A round indoor robot needs a roof over its electrics that also carries a loose drip pan and a full basket, 80 N together. Measured from the robot's centre, x backward, it stands on M5 pillars at (-135, ±120), (45, ±138) and (170, ±92), and closes a skirt of 225 mm outside radius. The pan has a flat base, 362 mm across, centred at (-40, 0), with two 6 mm pegs at (-40, ±172), whose weld collars are 7.5 mm across and 0.8 mm high. Two posts stand at (81.3, ±182.7), each with M5 threads 13 mm before and behind its centre and leads down its middle in a grommet for a 12 mm hole. An obstacle sensor hangs below on M3 screws at (-202, ±30). Water that creeps under the pan may drip only over the wheels, near the pegs. Twenty a year.

The pan stands over most of the fixings, so the top must be flush. I use a 3 mm plate of 5052, laser cut to the skirt's 225 mm radius and powder coated.

The pillar holes are 5 mm, for flush studs pressed in from above. The sensor's two holes are countersunk to 6.7 mm, which takes about 1.65 mm of the thickness and leaves 1.35 mm under the screw head.

The peg holes are 9 mm for 6 mm pegs with 7.5 mm collars: the pan drops in easily, and the gap drains creeping water over the wheels. The post screws get 6 mm holes, because the posts belong to a welded frame that will not be exact. The lead holes are 12 mm for their grommets.

As a plain strip 240 mm wide between the middle pillars, which are 276 mm apart, it sees 80 × 276 / 4 / 360 = 15 MPa; 5052-H32 yields at 130 MPa or more.

CAD program (build123d, mm):

```python
"""Deck. A closed roof over the electrics: its studs are pressed in flush, and coated with it."""

import math
from build123d import *

PLATE = 3
CLEAR = {3: 3.4, 4: 4.5, 5: 5.5, 10: 10.5}
WIDE = {4: 5, 5: 6}  # for screws into welded or bent pieces
STUD_D = 5
COUNTERSINK = 6.7  # ISO 10642 M3
BASE_R = 225
FRONT_PILLARS = [(-135, 120), (-135, -120)]
MIDDLE_PILLARS = [(45, 138), (45, -138)]
REAR_PILLARS = [(170, 92), (170, -92)]
PILLARS = FRONT_PILLARS + MIDDLE_PILLARS + REAR_PILLARS
SENSOR_SCREW_X = -202
SENSOR_SCREWS = 60
POST_R = 200
POST_ANGLE = 66
POST_X, POST_Y = POST_R * math.cos(math.radians(POST_ANGLE)), POST_R * math.sin(math.radians(POST_ANGLE))
FOOT_SCREWS = 26
CABLE_BORE = 12
BASKET_X = -40
PEG_SPAN, PEG_HOLE = 344, 9  # what creeps under the pan drains here, over the wheels


def grid(dx, dy, x=0, nx=2, ny=2):
    return [(x + (i - (nx - 1) / 2) * dx, (j - (ny - 1) / 2) * dy) for i in range(nx) for j in range(ny)]


POSTS = [(POST_X, POST_Y), (POST_X, -POST_Y)]
FOOT_HOLES = [(x + side * FOOT_SCREWS / 2, y) for x, y in POSTS for side in (-1, 1)]
PEGS = grid(0, PEG_SPAN, BASKET_X, nx=1)
SENSOR_HOLES = grid(0, SENSOR_SCREWS, SENSOR_SCREW_X, nx=1)


def holes(d, points):
    """Round holes in the sketch that is open."""
    with Locations(*points):
        Circle(d / 2, mode=Mode.SUBTRACT)


with BuildPart() as deck:
    with BuildSketch():
        Circle(BASE_R)
        holes(STUD_D, PILLARS)
        holes(WIDE[5], FOOT_HOLES)
        holes(PEG_HOLE, PEGS)
        holes(CABLE_BORE, POSTS)
    extrude(amount=PLATE)
    with Locations(*[(x, y, PLATE) for x, y in SENSOR_HOLES]):
        CounterSinkHole(CLEAR[3] / 2, COUNTERSINK / 2, counter_sink_angle=90)

result = deck.part
```
